Design the main housing half of a belt drive between a servo motor and a linear axis. Positions start at the motor shaft, x toward the axis; depths start at the cover joint. The rear face is 30 deep.

- Axis, on the rear at x 91.5: bore 38 H7, M5 threads on 36 (along x) x 29.
- Motor plate, on the rear: round spigot 37.8 x 3, sliding 3 toward the axis and 1 away. Four M4 screws on a 49.5 square, tips 19.7 deep; nuts 7 square x 3.2, out of reach later.
- Pulleys: 34 across, 21.5 deep; sleeves 22 across, 27.5 deep. The belt strands leave 28.5 between them.
- Bearing bracket, at joint level: M5 at x 35 and 57; 3 mm dowels at (30, -4.5) and (62, 4.5).
- Cover: M5 at (-32, 0), (63, ±24), (99, ±24).

Belt pull up to 260 N. IP40. At most 175 x 60. 800 a year.

The neighbours need accurate faces on both sides, so I mill it from 6061-T6 in two set-ups and anodise it. At 800 a year that suits better than a casting that needs the same cuts.

The pocket is 22.5 mm deep, 1 mm behind the pulleys, and leaves a 7.5 mm floor. It is 39 mm wide, 2.5 mm clear of the pulleys on each side, and widens to 42 at the motor. An island 40 x 18 mm stays between the strands for the bracket, 5 mm from the belt's teeth.

A 37.98 mm spigot, 2 high, centres the axis. Its screws sit in counterbores that leave 3 mm under their heads. The motor plate's spigot runs in an opening 38 wide and 41.8 long, which gives exactly 4 mm of travel.

The nuts slide in two T-slots under a 2.5 mm lip. They enter at a window, and a lug staked up behind each keeps it in. The slots are blind, so they do not open the belt's room.

CAD program (CadQuery, mm):

```python
"""Base. As it is with the nuts in and the lugs staked up behind them.

X starts at the housing's motor end, 38 before the motor shaft. Z = 0 is the cover joint; the rear face lies at -30.
"""

import math

import cadquery as cq

LENGTH = 157
WIDTH = 60
ARCH_R = 180
CORNER_R = 0.8
EDGE_BREAK = 0.5
GROOVE_X = 83
GROOVE_R = 26
GROOVE_DEPTH = 2
BASE_DEPTH = 30
HEEL_CHAMFER = 3.5  # along the rear edge of the arch at the motor end
BELT_PITCH = 3
BELT_TEETH = 94  # stock length 282
PULLEY_TEETH = 33
CENTRES = (BELT_TEETH - PULLEY_TEETH) * BELT_PITCH / 2
MOTOR_X = 38
AXIS_X = MOTOR_X + CENTRES
SLIDE_IN = 3  # the motor slides toward the axis, so that both pulleys go on in the slack belt
SLIDE_OUT = 1  # and away from it to take up stretch
SLIDE_TRAVEL = SLIDE_IN + SLIDE_OUT
SLIDE_MIDDLE = (SLIDE_IN - SLIDE_OUT) / 2
M5 = (5, 0.8, 8.5, 5, 4)
M4_CLEAR = 4.5
M5_CLEAR = 5.5
M5_CORE = 4.2
TAP_DEPTH = 12
CORE_DEPTH = 15
HOLE_BREAK = 0.3
COVER_SCREW_Y = 24
COVER_SCREW_ROWS = (101, 137)
COVER_SCREW_END = 6
COVER_SCREWS = [(COVER_SCREW_END, 0)] + [(x, s * COVER_SCREW_Y) for x in COVER_SCREW_ROWS for s in (1, -1)]
MOTOR_SQUARE = 49.5
MOTOR_SCREWS = [(a * MOTOR_SQUARE / 2, b * MOTOR_SQUARE / 2) for a in (-1, 1) for b in (1, -1)]
GUIDE_W = 38  # oblong opening in the base
GUIDE_PLAY = 0.2
GUIDE_L = GUIDE_W - GUIDE_PLAY + SLIDE_TRAVEL
SHAFT_HOLE_D = 30  # round the axis's sleeve
NUT_AF = 7  # square nut
AXIS_SPIGOT_D = 37.98  # g6
AXIS_SPIGOT_H = 2
AXIS_PATTERN = (36, 29)
AXIS_SCREWS = [(AXIS_X + a * AXIS_PATTERN[0] / 2, b * AXIS_PATTERN[1] / 2) for a in (-1, 1) for b in (1, -1)]
AXIS_SEAT_DEPTH = 27
AXIS_SEAT_D = 9.5
POCKET_DEPTH = 22.5
POCKET_FROM = 12
POCKET_TO = 152.5
POCKET_W = 39
POCKET_R = 5
BAY_W = 42  # the pocket widens round the motor pulley
BAY_TO = 72
BAY_BLEND = 6
ISLAND_X = 84
ISLAND_L = 40
ISLAND_W = 18
ISLAND_R = 4
ISLAND_PITCH = 22
ISLAND_HOLES = [(ISLAND_X + s * ISLAND_PITCH / 2, 0) for s in (-1, 1)]
TRACKS = [(MOTOR_X + SLIDE_MIDDLE, s * MOTOR_SQUARE / 2) for s in (1, -1)]
NUT_SEATS = [(MOTOR_X + SLIDE_MIDDLE + x, y) for x, y in MOTOR_SCREWS]
NUT_ROOM = NUT_AF + SLIDE_TRAVEL + 0.6  # from the lug to where the track's round end stops the nut
TRACK_W = 7.3
TRACK_H = 3.5
TRACK_R = 3.5
TRACK_LIP = 2.5  # squeezed between nut and plate
TRACK_L = 66
TRACK_NECK_L = TRACK_L - TRACK_W + M4_CLEAR
TRACK_FLOOR = TRACK_LIP + TRACK_H - BASE_DEPTH
WINDOW_L = 11
WINDOW_R = 2.2
LUG = (1.2, 3, 1)  # length, width and height
SCREW_SLOT_L = M4_CLEAR + SLIDE_TRAVEL + 0.6  # room for the screw's tip
SCREW_SLOT_DEPTH = 11.5
LEAD = 0.5  # lead-in chamfers
DOWEL_D = 3  # m6
DOWEL_PRESSED = 6  # its length in the island
DOWEL_TIGHT = DOWEL_D - 0.02  # reamed, in the island
ISLAND_DOWEL_DEPTH = DOWEL_PRESSED + 1.5
DOWEL_OFFSET = (16, 4.5)  # from the island's middle
ISLAND_DOWELS = [(ISLAND_X + s * DOWEL_OFFSET[0], s * DOWEL_OFFSET[1]) for s in (-1, 1)]


def housing_outline():
    """Straight sides with a groove in each, and an arch at either end."""
    y = WIDTH / 2
    x = ARCH_R - math.sqrt(ARCH_R**2 - y**2)
    return (
        cq.Sketch()
        .segment((x, -y), (LENGTH - x, -y))
        .arc((LENGTH - x, -y), (LENGTH, 0), (LENGTH - x, y))
        .segment((LENGTH - x, y), (x, y))
        .arc((x, y), (0, 0), (x, -y))
        .assemble()
        .vertices()
        .fillet(CORNER_R)
        .reset()
        .push([(GROOVE_X, s * (WIDTH / 2 - GROOVE_DEPTH + GROOVE_R)) for s in (1, -1)])
        .circle(GROOVE_R, mode="s")
        .reset()
    )


def pocket_outline():
    """The belt's room in the base."""
    side = [(POCKET_FROM, BAY_W / 2), (BAY_TO - BAY_BLEND, BAY_W / 2), (BAY_TO, POCKET_W / 2), (POCKET_TO, POCKET_W / 2)]
    points = [(x, -y) for x, y in side] + side[::-1]
    return cq.Sketch().polygon(points + points[:1]).vertices().fillet(POCKET_R).reset()


def rounded_bars(points, z, length, width, height, radius):
    return (
        cq.Workplane(origin=(0, 0, z))
        .pushPoints(points)
        .rect(length, width)
        .extrude(height)
        .edges("|Z")
        .fillet(radius)
    )


def rear_edges(x, y, length, width):
    """Selects the edges of an opening in the rear face."""
    dx, dy = length / 2 + 0.2, width / 2 + 0.2
    return cq.selectors.BoxSelector(
        (x - dx, y - dy, -BASE_DEPTH - 0.1), (x + dx, y + dy, -BASE_DEPTH + 0.1), boundingbox=True
    )


staked = True

base = cq.Workplane().placeSketch(housing_outline()).extrude(-BASE_DEPTH)
base = base.faces("<Z").edges().chamfer(EDGE_BREAK)

island = rounded_bars([(ISLAND_X, 0)], 0, ISLAND_L, ISLAND_W, -POCKET_DEPTH, ISLAND_R)
pocket = cq.Workplane().placeSketch(pocket_outline()).extrude(-POCKET_DEPTH).cut(island)
base = base.cut(pocket).faces(">Z").edges().chamfer(EDGE_BREAK)

heel = (
    cq.Workplane("XZ")
    .polyline([(-1, -BASE_DEPTH + HEEL_CHAMFER + 1), (-1, -BASE_DEPTH - 1), (HEEL_CHAMFER + 1, -BASE_DEPTH - 1)])
    .close()
    .revolve(360, (ARCH_R, 0), (ARCH_R, 1))
)
base = base.cut(heel)

# spigot for the axis
spigot = cq.Workplane(origin=(AXIS_X, 0, -BASE_DEPTH)).circle(AXIS_SPIGOT_D / 2).extrude(-AXIS_SPIGOT_H)
base = base.union(spigot)

# openings in the floor
guide = cq.Workplane(origin=(MOTOR_X + SLIDE_MIDDLE, 0, -POCKET_DEPTH)).slot2D(GUIDE_L, GUIDE_W).extrude(-BASE_DEPTH)
shaft_hole = cq.Workplane(origin=(AXIS_X, 0, -POCKET_DEPTH)).circle(SHAFT_HOLE_D / 2).extrude(-BASE_DEPTH)
base = base.cut(guide).cut(shaft_hole)
base = base.faces("<Z").edges().chamfer(LEAD)

# necks and windows of the nut tracks
necks = cq.Workplane(origin=(0, 0, -BASE_DEPTH)).pushPoints(TRACKS).slot2D(TRACK_NECK_L, M4_CLEAR).extrude(TRACK_LIP)
windows = rounded_bars(TRACKS, -BASE_DEPTH, WINDOW_L, TRACK_W, TRACK_LIP, WINDOW_R)
base = base.cut(necks.union(windows))
base = base.edges(rear_edges(MOTOR_X + SLIDE_MIDDLE, 0, GUIDE_L, GUIDE_W)).chamfer(LEAD)
for x, y in TRACKS:
    base = base.edges(rear_edges(x, y, TRACK_NECK_L, TRACK_W)).chamfer(HOLE_BREAK)

# their undercuts keep the nuts from turning or lifting
base = base.cut(rounded_bars(TRACKS, TRACK_FLOOR, TRACK_L, TRACK_W, -TRACK_H, TRACK_R))

# room for the screws' tips
screw_slots = (
    cq.Workplane(origin=(0, 0, -BASE_DEPTH))
    .pushPoints(NUT_SEATS)
    .slot2D(SCREW_SLOT_L, M4_CLEAR)
    .extrude(SCREW_SLOT_DEPTH)
)
base = base.cut(screw_slots)

if staked:  # a chisel punch raises each lug out of the dent behind it
    length, width, height = LUG
    foot = (MOTOR_SQUARE - NUT_ROOM) / 2 - length
    lugs, dents = [
        cq.Workplane("XZ")
        .polyline([(foot, 0), (foot + way * length, 0), (foot + way * length, -way * height)])
        .close()
        .extrude(width / 2, both=True)
        .mirror("YZ", union=True)
        for way in (1, -1)
    ]
    for x, y in TRACKS:
        base = base.union(lugs.translate((x, y, TRACK_FLOOR)))
        base = base.cut(dents.translate((x, y, TRACK_FLOOR)))

base = (
    base.copyWorkplane(cq.Workplane(origin=(0, 0, -POCKET_DEPTH)))
    .pushPoints(AXIS_SCREWS)
    .cboreHole(M5_CLEAR, AXIS_SEAT_D, AXIS_SEAT_DEPTH - POCKET_DEPTH, BASE_DEPTH - POCKET_DEPTH)
)
base = (
    base.copyWorkplane(cq.Workplane())
    .pushPoints(COVER_SCREWS + ISLAND_HOLES)  # tapped M5
    .cskHole(M5[0], M5[0] + 2 * HOLE_BREAK, 90, TAP_DEPTH)
    .pushPoints(COVER_SCREWS + ISLAND_HOLES)
    .hole(M5_CORE, CORE_DEPTH)
    .pushPoints(ISLAND_DOWELS)
    .cskHole(DOWEL_TIGHT, DOWEL_D + 2 * HOLE_BREAK, 90, ISLAND_DOWEL_DEPTH)
)

result = base
```
